Design the lowest shelf of a delivery robot's rack, which holds 15 kg of tubs and also forms the rack's foot. From its centre, four posts of 25 mm tube with a 23 mm bore stand on it at (±247, ±281), each bringing down about 100 N. It is welded onto two bearers 40 mm wide that run across at y ±150 and end at x ±260. Four M8 socket screws with 13 mm heads, at (±150, ±150), are put in from above and pass through to the bearers. Cables rise into one post, and welded posts must be able to vent. Tubs go in and out at front and rear over a 1 mm liner, and mustn't slide off the sides; hands and sleeves brush all the edges. It is wiped daily, may not rust, and may cover at most 600 x 700 mm. Two hundred are wanted each year.

The posts stand 131 mm beyond the bearers' centrelines, so flat sheet would sag at its ends. Side lips 22 mm high keep the tubs in and also act as beams that carry each post's 100 N back to a bearer. Front and rear stay level for sliding.

The shelf is 532 x 600 mm in 1.5 mm 304, laser-cut, folded and brushed. All four edges are hemmed, so that no cut edge meets a hand or sleeve where goods pass. On the lips the hem turns inward and is 6 mm thick. It is 520 mm long and ends at y ±260, short of the posts, which begin at 268.5. At front and rear it turns under and runs 464 mm, between the posts.

Under each post an 18 mm hole vents the tube and lets cables in, and leaves a rim for the tube's wall to stand on. The rack's screws drop through 15 mm holes with their 13 mm heads. Remaining edges are rounded by 0.3 mm.

CAD program (CadQuery, mm):

```python
"""Bottom shelf."""

import cadquery as cq

EDGE_BREAK = 0.3
RACK_PITCH = 300
RACK_BOLTS = [(a * RACK_PITCH / 2, b * RACK_PITCH / 2) for a in (1, -1) for b in (1, -1)]
FOOT_GROMMET = (18, 14)
UP = (0, 0, 1)
RACK_W, RACK_L, POST_INSET = 532, 600, 19
LOW_T = 1.5
LOW_LIP = 22
EDGE_L = 520
RELIEF = 2
HEM = 8
TAB_R = 2
POST_D = 25
POST_X, POST_Y = RACK_W / 2 - POST_INSET, RACK_L / 2 - POST_INSET
POSTS = [(a * POST_X, b * POST_Y) for b in (-1, 1) for a in (1, -1)]
CLEAR_W = 2 * POST_X - POST_D - 5  # between the posts' welds


def channel(width, length, height, t):
    """U channel along y with its back on the XY plane, bent with an inner radius of t."""
    centered = (True, True, False)
    inside = (
        cq.Workplane("XY", origin=(0, 0, t))
        .box(width - 2 * t, length, height - t, centered=centered)
        .edges("|Y and <Z")
        .fillet(t)
    )
    return (
        cq.Workplane("XY")
        .box(width, length, height, centered=centered)
        .edges("|Y and <Z")
        .fillet(2 * t)
        .cut(inside)
    )


def brush(sheet, t, length, radius):
    """Rounds the edges where the cut faces of a sheet t thick meet its two sides.

    Edges t long run through the sheet, edges of its full length are bend lines.
    """
    return (
        sheet.edges()
        .filter(lambda e: all(abs(e.Length() - skip) > 0.01 for skip in (t, length)))
        .fillet(radius)
    )


def hem(plane, t, length, edge):
    """An open hem about the middle of its fold: the sheet comes from the plane's -x at +y, the leg goes back below it."""
    strip = (
        cq.Workplane(plane)
        .workplane(offset=-length / 2)
        .moveTo(-t, 2 * t)
        .lineTo(0, 2 * t)
        .threePointArc((2 * t, 0), (0, -2 * t))
        .lineTo(-HEM, -2 * t)
        .lineTo(-HEM, -t)
        .lineTo(0, -t)
        .threePointArc((t, 0), (0, t))
        .lineTo(-t, t)
        .close()
        .extrude(length)
    )
    # the corners of the leg
    strip = (
        strip.edges()
        .filter(lambda e: plane.toLocalCoords(e.Center()).x < 0.01 - HEM and e.Length() < length / 2)
        .fillet(TAB_R)
    )
    return brush(strip, t, length, edge)


t, fold = LOW_T, 2 * LOW_T
length = RACK_L - 2 * fold

bottom = channel(RACK_W, length, LOW_LIP, t).edges("|X and >Z").fillet(6)
bottom = bottom.cut(
    cq.Workplane("XY", origin=(0, 0, LOW_LIP - fold))
    .box(RACK_W, EDGE_L + 2 * RELIEF, fold, centered=(True, True, False))
)
bottom = (
    bottom.edges("|X and >Z")
    .filter(lambda e: abs(e.Center().y) < EDGE_L / 2 + 2 * RELIEF)
    .fillet(TAB_R)
)
bottom = (
    bottom.copyWorkplane(cq.Workplane("XY", origin=(0, 0, LOW_LIP)))
    .pushPoints(POSTS)
    .hole(FOOT_GROMMET[0])  # vents and the cables' way
    .pushPoints(RACK_BOLTS)
    .hole(15)  # the rack bolts pass
)
bottom = brush(bottom, t, length, EDGE_BREAK)

for s in (1, -1):  # the long edges are hemmed
    side = cq.Plane(origin=(s * (RACK_W / 2 - fold), 0, LOW_LIP - fold), xDir=UP, normal=(0, s, 0))
    end = cq.Plane(origin=(0, s * (RACK_L / 2 - fold), t - fold), xDir=(0, s, 0), normal=(s, 0, 0))
    bottom = bottom.union(hem(side, t, EDGE_L, EDGE_BREAK))
    bottom = bottom.union(hem(end, t, CLEAR_W, EDGE_BREAK))

result = bottom
```
